- A dummy exhaust pipe for a toy bulldozer's flank, with an open mouth at the back. One design serves left and right.
- Datum: the axis of the shell's front socket, 5.4 mm above its floor; heights are from there.
- Front socket: round, 4.2 mm wide at the mouth, which is at -0.2 mm; the pipe stands on its floor. A 2 x 6 tapping screw comes up through the floor and reaches 4.8 mm past it.
- Rear socket: 17.4 mm behind, a hexagon 2.92 mm across flats, from +4.05 down to -0.3 mm.
- The toy's tail is 38 mm behind the datum; stay ahead of it. The level solar panel hangs 22 mm above the datum.
- A child's finger presses the free end with 10 N, up or down.
- Dry indoor and outdoor play; 200,000 a year.

The free end makes a long lever. Held at the front peg alone, 10 N at 32.5 mm gives 325 N mm, or 53 MPa in a 4 mm peg with a screw hole, more than ABS bears. So a second peg goes into the hexagon. It is 3 mm thick, 0.08 mm tight on the flats, and holds the tail down as well as up. The pipe then bends about that peg: 151 N mm on a solid 4.7 mm section, 15 MPa. The grip under an upward pull needs a test.

The part is moulded in ABS and parted along its middle plane, which also makes it symmetric, so one mould serves both sides. One side core forms the mouth, 2.8 mm wide and 14 mm deep. Another forms the 1.6 mm pilot hole in the front peg.

The pipe starts at 4.2 mm and widens in two steps to 4.7 and 5.2 mm, like a silencer. Its end lies about 34 mm behind the datum and is rounded off at the top.

CAD program (CadQuery, mm):

```python
"""Exhaust."""

import math
import cadquery as cq

DRAFT = 1
LEAD_IN = 0.3
PILOT_D = 1.6
PIPE_FOOT_Z = 28.9
PIPE_Z = 35.5
PIPE_D, PIPE_BEND_R, PIPE_FOOT_D, PIPE_FOOT_H = 4.2, 5.4, 4.8, 1.2
MUFFLER_D, MUFFLER_FROM, MUFFLER_CONE = (4.7, 5.2), (9.5, 20), 3  # it widens in two steps
PIPE_L, PIPE_CUT = 33.5, (0.4, 1.8)  # the end leans forward and rounds off at the top
MOUTH_D, MOUTH_DEEP = 2.8, 14
PEG_D = 4
PEG_L = 5.4
STAY_AT, STAY_PEG_D, STAY_DROP = 17.4, 3, 6.7
WIDE = 50


def tan(degrees):
    return math.tan(math.radians(degrees))


def turned(*points):
    """A profile (radius, z) revolved about z."""
    return cq.Workplane("XZ").polyline(points).close().revolve(360, (0, 0), (0, 1))


def make_exhaust():
    """Origin at the shoulder of the front peg; the pipe runs along +x."""
    rise, r, tip, peg_end = PIPE_Z - PIPE_FOOT_Z, PIPE_D / 2, PEG_D / 2 - PEG_L * tan(DRAFT), -PEG_L
    peg = [(0, peg_end), (tip - LEAD_IN, peg_end), (tip, peg_end + LEAD_IN), (PEG_D / 2, 0)]
    collar = [(PIPE_FOOT_D / 2, 0), (PIPE_FOOT_D / 2, PIPE_FOOT_H - LEAD_IN), (r, PIPE_FOOT_H), (0, PIPE_FOOT_H)]
    (first, second), (middle, tail) = MUFFLER_FROM, [d / 2 for d in MUFFLER_D]

    # profiles (x, radius) along the pipe
    muffler = [
        (PIPE_BEND_R, 0),
        (PIPE_BEND_R, r),
        (first, r),
        (first + MUFFLER_CONE, middle),
        (second, middle),
        (second + MUFFLER_CONE, tail),
        (PIPE_L + 1, tail),
    ]
    mouth = [
        (PIPE_L + 1, MOUTH_D / 2),
        (PIPE_L - MOUTH_DEEP, MOUTH_D / 2 - MOUTH_DEEP * tan(DRAFT)),
        (PIPE_L - MOUTH_DEEP, 0),
    ]

    bend = (
        cq.Workplane("XY", origin=(0, 0, PIPE_FOOT_H))
        .circle(r)
        .revolve(90, (PIPE_BEND_R, 0), (PIPE_BEND_R, 1))
    )
    straight = (
        cq.Workplane("XZ", origin=(0, 0, rise))
        .polyline(muffler + mouth)
        .close()
        .revolve(360, (0, 0), (1, 0))
    )

    low, high = (PIPE_L + PIPE_CUT[0], rise - tail - 0.2), (PIPE_L - PIPE_CUT[1], rise + tail + 0.2)
    end = (
        cq.Workplane("XZ")
        .moveTo(*low)
        .threePointArc((PIPE_L, rise), high)
        .lineTo(WIDE, high[1])
        .lineTo(WIDE, low[1])
        .close()
        .extrude(WIDE, both=True)
    )

    stay = turned(
        (0, -STAY_DROP),
        (STAY_PEG_D / 2 - LEAD_IN, -STAY_DROP),
        (STAY_PEG_D / 2, LEAD_IN - STAY_DROP),
        (STAY_PEG_D / 2, -r + 0.5),
        (0, -r + 0.5),
    ).translate((STAY_AT, 0, rise))

    # a round hole from its mouth to its floor, with a lead-in
    pilot = turned(
        (0, peg_end),
        (PILOT_D / 2 + LEAD_IN, peg_end),
        (PILOT_D / 2, peg_end + LEAD_IN),
        (PILOT_D / 2, 0),
        (0, 0),
    )

    return turned(*peg, *collar).union(bend).union(straight).cut(end).union(stay).cut(pilot)


result = make_exhaust()
```
